End fitting for a thin push rod in a device worn on the palm; 120 a year.

- Datum: the centre of a 4 mm steel ball. x runs along the rod, z along the ball's stud.
- The ball's neck is 1.6 mm thick. A flange of 3.4 mm starts at z = 3.5, and a boss at least 4 mm across stands behind it from z = 4.2.
- The rod is 2 mm thick and its end, with a 0.3 mm chamfer, lies at x = 8.75. It pushes with up to 5 N and pulls less. Its end must set the distance between the two balls.
- The fitting turns freely about the stud and swings 50° across it, toward the rod's end or away.
- It goes on and comes off by hand, without tools, many times.
- Skin may come within 5 mm of the ball's centre.
- It runs dry.

The rod's push and the snap want opposite things, stiff walls and springy ones, so I give them separate parts of the cup. Two 0.5 mm slits a side leave solid seats on the rod's line and, between them, two cheeks 2 mm wide. Only the cheeks have lips. The seat is 4.04 mm and the throat 3.4 mm, so each lip holds the ball by 0.3 mm. I estimate 3% strain and 20 N to pull it off, both to be tested.

PA6 stands that strain and runs dry on steel. It is turned from bar and milled, and seat and lips are bored in one pass, because a 0.3 mm lip is too fine for a filament print.

Channels over the seats and a flute in the sleeve let the stud and its boss swing past. The cup is 7.4 mm across, which keeps it over 1 mm off the skin. The rod's 2.1 mm hole ends in a drilled floor that stops the rod at 8.75 mm. The rod is glued in, and the glue takes only the pull. A flat back lets a pair be lined up on a bench while it cures.

CAD program (FreeCAD, mm):

```python
"""Socket."""

import math
import FreeCAD as App
import Part
from FreeCAD import Vector

LINK_L = 52
LEAD_IN = 0.3
DRILL_SLOPE = math.tan(math.radians(59))  # a 118 degree point
BALL_D = 4
CUP_D, CUP_BACK, CUP_MOUTH, CUP_TIP = 7.4, 3.2, 1.8, 3.5
CHEEK_W, SLIT_W, SLIT_Z = 2, 0.5, -1.5
CHANNEL_FROM, CHANNEL_END, CHANNEL_W, CHANNEL_R, CHANNEL_Z = 1.1, 4.2, 3.8, 1.1, 0.3  # the stud swings in a channel over each seat
SEAT_D, LIP, MOUTH_LEAD = BALL_D + 0.04, 0.3, 30
THROAT_D = BALL_D - 2 * LIP
THROAT_Z, FLARE = math.sqrt(SEAT_D**2 - THROAT_D**2) / 2, math.tan(math.radians(MOUTH_LEAD))
FLOOR_D, FLOOR_Z, FLOOR_R = 3.2, -2.1, 1  # the floor clears the ball, and is rounded where the cheeks bend most
SLEEVE_D, SLEEVE_END, SLEEVE_EDGE = 5.4, 12.5, 0.6
TIP_FLAT, SLEEVE_FROM = math.sqrt(CUP_D**2 - 4 * CUP_TIP**2), math.sqrt(CUP_D**2 - SLEEVE_D**2) / 2
FLUTE_D, FLUTE_X, FLUTE_Z, FLUTE_RISE = 6, 3.5, 0.1, 16
ROD_D, ROD_L, ROD_PLAY, ROD_CHAMFER = 2, 34.5, 0.1, 0.3
ROD_END = (LINK_L - ROD_L) / 2
ROD_BORE = ROD_D + ROD_PLAY
BORE_FROM = ROD_END + (ROD_PLAY / 2 + ROD_CHAMFER) / DRILL_SLOPE

ORIGIN, X, Y, Z = Vector(0, 0, 0), Vector(1, 0, 0), Vector(0, 1, 0), Vector(0, 0, 1)
BEND = math.sqrt(0.5)  # the middle of a quarter arc


def revolved(edges, axis):
    return Part.Face(Part.Wire(edges)).revolve(ORIGIN, axis, 360)


def arc(start, middle, end):
    return Part.Arc(start, middle, end).toShape()


# cup and sleeve
cup_start = Vector(-CUP_TIP, 0, TIP_FLAT / 2)
cup_end = Vector(SLEEVE_FROM, 0, SLEEVE_D / 2)
edge_x, edge_z = SLEEVE_END - SLEEVE_EDGE, SLEEVE_D / 2 - SLEEVE_EDGE
edge_start = Vector(edge_x, 0, SLEEVE_D / 2)
edge_end = Vector(SLEEVE_END, 0, edge_z)
cup = arc(cup_start, Vector(0, 0, CUP_D / 2), cup_end)
edge = arc(edge_start, Vector(edge_x + SLEEVE_EDGE * BEND, 0, edge_z + SLEEVE_EDGE * BEND), edge_end)
socket = revolved(
    [cup, Part.makeLine(cup_end, edge_start), edge]
    + Part.makePolygon([edge_end, Vector(SLEEVE_END, 0, 0), Vector(-CUP_TIP, 0, 0), cup_start]).Edges,
    X,
)
socket = socket.cut(Part.makeBox(2 * CUP_D, 2 * CUP_D, CUP_D, Vector(-CUP_D, -CUP_D, -CUP_BACK - CUP_D)))
socket = socket.cut(Part.makeBox(2 * CHANNEL_END, 2 * CUP_D, CUP_D, Vector(-CHANNEL_END, -CUP_D, CUP_MOUTH)))

# slits beside the cheeks
for x in (-(CHEEK_W + SLIT_W) / 2, (CHEEK_W + SLIT_W) / 2):
    socket = socket.cut(Part.makeBox(SLIT_W, 2 * CUP_D, CUP_D, Vector(x - SLIT_W / 2, -CUP_D, SLIT_Z)))

# channels
for x in (-CHANNEL_END, CHANNEL_FROM):
    channel = Part.makeBox(CHANNEL_END - CHANNEL_FROM, CHANNEL_W, CUP_D, Vector(x, -CHANNEL_W / 2, CHANNEL_Z))
    channel = channel.makeFillet(CHANNEL_R, [e for e in channel.Edges if e.BoundBox.ZLength > CUP_D / 2])
    socket = socket.cut(channel)

# seat, floor, and the lead-in to the lips
socket = socket.cut(Part.makeSphere(SEAT_D / 2))
round_x, round_z = FLOOR_D / 2 - FLOOR_R, FLOOR_Z + FLOOR_R
round_start = Vector(round_x, 0, FLOOR_Z)
round_end = Vector(FLOOR_D / 2, 0, round_z)
floor = revolved(
    [
        Part.makeLine(Vector(0, 0, FLOOR_Z), round_start),
        arc(round_start, Vector(round_x + FLOOR_R * BEND, 0, round_z - FLOOR_R * BEND), round_end),
    ]
    + Part.makePolygon([round_end, Vector(FLOOR_D / 2, 0, 0), ORIGIN, Vector(0, 0, FLOOR_Z)]).Edges,
    Z,
)
socket = socket.cut(floor)
socket = socket.cut(
    Part.makeCone(THROAT_D / 2 - FLARE * THROAT_Z, THROAT_D / 2 + FLARE * (CUP_MOUTH - THROAT_Z), CUP_MOUTH)
)

# flute, with a round end
flute_r = FLUTE_D / 2
flute_start = Vector(-flute_r, 0, 0)
flute_side = Vector(0, -flute_r, 0)
flute = revolved(
    [arc(flute_start, Vector(-flute_r * BEND, -flute_r * BEND, 0), flute_side)]
    + Part.makePolygon([flute_side, Vector(SLEEVE_END, -flute_r, 0), Vector(SLEEVE_END, 0, 0), flute_start]).Edges,
    X,
)
flute.Placement = App.Placement(Vector(FLUTE_X, 0, FLUTE_Z + flute_r), App.Rotation(Y, -FLUTE_RISE))
socket = socket.cut(flute)

# rod bore, with its lead-in and drill point
bore_tip = Vector(BORE_FROM - ROD_BORE / 2 / DRILL_SLOPE, 0, 0)
bore = revolved(
    Part.makePolygon([
        bore_tip,
        Vector(BORE_FROM, 0, ROD_BORE / 2),
        Vector(SLEEVE_END - LEAD_IN, 0, ROD_BORE / 2),
        Vector(SLEEVE_END, 0, ROD_BORE / 2 + LEAD_IN),
        Vector(SLEEVE_END, 0, 0),
        bore_tip,
    ]).Edges,
    X,
)
socket = socket.cut(bore)

result = socket.removeSplitter()
Part.show(result)
```
